- Sits at each end of a coil spring that presses a welding-current brush; both ends use the same piece, so 1,200 a year.
- Spring: 14 mm outside, 1.2 mm wire, force up to 20 N. It must stay centred.
- One button rests on a steel seat 1.5 mm thick with a 5.3 mm hole; the other rests on the brush, in a hole 5.3 mm wide and 2 mm deep.
- Brush and seat are both live. No current may flow through the spring, which would heat and go soft.
- The brush runs hot, and there is grinding dust.

It has to insulate, stand the brush's heat and stay put. PTFE does the first two. It creeps under load, but 20 N on the wire's ring of about 48 mm² is only 0.4 MPa.

The shape is round throughout, so it is turned from rod and parted off; 1,200 small pieces don't call for a mould. A disc 15 mm across and 5 mm thick keeps the spring's end off the metal. On one side an 11 mm spigot, 5 mm long with a chamfered end, enters the spring's 11.6 mm inside and centres it. On the other a 5 mm pip locates the button in the 5.3 mm hole. The pip is 1.4 mm long, so it neither pokes through the 1.5 mm seat nor bottoms in the brush, and one piece serves both ends.

The model, in CadQuery:

```python
"""Spring button. Centres the spring and keeps the welding current out of it."""

import cadquery as cq

BUTTON_D = 15
BUTTON_H = 5
PIP = (5, 1.4)
SPRING_SPIGOT = (11, 5)
BUTTON = [(SPRING_SPIGOT[0] / 2 - 1, BUTTON_H + SPRING_SPIGOT[1]), (SPRING_SPIGOT[0] / 2, BUTTON_H + SPRING_SPIGOT[1] - 1), (SPRING_SPIGOT[0] / 2, BUTTON_H),
          (BUTTON_D / 2, BUTTON_H), (BUTTON_D / 2, 0)]


def turned(*profile):
    return cq.Workplane("XZ").polyline(profile).close().revolve(360, (0, 0, 0), (0, 1, 0))


result = turned((0, BUTTON[0][1]), *BUTTON, (PIP[0] / 2, 0), (PIP[0] / 2, -PIP[1]), (0, -PIP[1]))
```
